- A connection box on the front of a robot's elbow, where users plug in signals and air for their tool.
- Datum: the centre of a 70 x 60 mm cable window in the elbow's milled front face; x to the robot's left, y up. The face is upright with the forearm level, and tilts with it, even upside down.
- The face has M6 threads at (-70, -36), (-70, 58) and (42, 58).
- Users need one round socket and one air fitting, both M18 x 1 with 24 mm hexagons, reached from in front and below.
- A hose fitting, M25 x 1.5, leaves towards -x.
- Another plate begins at y = 82.
- It sees dust, splashes, and pulls on the hose. IP54.
- 300 a year.

Threads in two walls and pulls on a hose ask for thick local metal, which folded sheet lacks. I cast the box in sand from A356, over one core that leaves its back open to the window.

The body is 108 x 98 mm with 6 mm walls. Its front leans 23 degrees, so with the forearm level the sockets look forward and down, towards the user and away from falling water. Once the forearm rises more than 23 degrees they look up, so an unused one must be capped. That wall is 9 mm thick, for nine turns of M18 x 1. The two ports stand 38 mm apart, which leaves room for a spanner on the 24 mm hexagons.

On the -x side a flat pad thickens the wall to about 11 mm for the hose's thread. A 9 mm flange, spot-faced to 7 mm under the heads, reaches out to the three screws and ends at y = 71, clear of the plate above. Liquid gasket seals it to the elbow.

The model, in CadQuery:

```python
"""User box."""

import math
import cadquery as cq

CLEARANCE = {3: 3.4, 4: 4.5, 5: 5.5, 6: 6.6, 8: 9, 10: 11, 12: 13.5, 16: 17.5, 20: 22}
SOCKET_THREAD = 18
CONDUIT_THREAD = 25
STOCK, DRAFT = 3, 2
OVER = 9


def polar(radius, angle):
    return radius * math.cos(math.radians(angle)), radius * math.sin(math.radians(angle))


USER_SCREWS = [(-70, -36), (-70, 58), (42, 58)]
USER_BOX, USER_LENGTH, USER_LEAN, USER_WALL, USER_FLANGE = (108, 98), 114, 23, 6, 8
USER_FRONT = cq.Plane(origin=(0, 0, USER_LENGTH), xDir=(1, 0, 0), normal=(0, *polar(1, 90 + USER_LEAN)))
USER_SIDE = cq.Plane(origin=(-USER_BOX[0] / 2 - 4, 0, 52), xDir=(0, 1, 0), normal=(-1, 0, 0))


def drafted_block(length, width, corner, height, taper, origin):
    """A block with rounded corners that narrows upward."""
    profile = cq.Sketch().rect(length, width).vertices().fillet(corner)
    return cq.Workplane("XY", origin=origin).placeSketch(profile).extrude(height, taper=taper)


def user_box_shell(wall, front):
    """The box's outside, or with a wall the room in it."""
    beyond = cq.Workplane(USER_FRONT).workplane(offset=front).rect(200, 200).extrude(100)
    return drafted_block(
        USER_BOX[0] - 2 * wall, USER_BOX[1] - 2 * wall, 14 - wall, USER_LENGTH + 40, 1.5, (0, 0, -STOCK)
    ).cut(beyond)


def user_box_body():
    flange = drafted_block(136, 122, 10, USER_FLANGE + STOCK + 1, DRAFT, (-12, 10, -STOCK))
    boss = drafted_block(20, 44, 4, USER_SIDE.origin.z + 21, 1.5, (USER_SIDE.origin.x + 6, 0, 0))
    return user_box_shell(0, 0).union(flange).union(boss)


def user_box_room():
    return user_box_shell(USER_WALL, -9)


back = cq.Workplane("XY", origin=(-12, 10, 0)).rect(170, 150).extrude(-13)
spot_face = cq.Workplane(USER_SIDE).circle(50 / 2).extrude(OVER)

box = user_box_body().cut(user_box_room()).cut(back).cut(spot_face)

# Threads are drawn at their major diameter.
box = (
    box.copyWorkplane(cq.Workplane(USER_FRONT))
    .pushPoints([(20, 24), (20, -14)])
    .hole(SOCKET_THREAD, 10 + 2)
)
box = box.copyWorkplane(cq.Workplane(USER_SIDE)).pushPoints([(0, 0)]).hole(CONDUIT_THREAD, 13 + 2)

# The flange's top is 1 above the screws' nominal seat, and the counterbores go 1 below it.
box = (
    box.copyWorkplane(cq.Workplane("XY", origin=(0, 0, USER_FLANGE + 1)))
    .pushPoints(USER_SCREWS)
    .cboreHole(CLEARANCE[6], 12, 2)
)

result = box
```
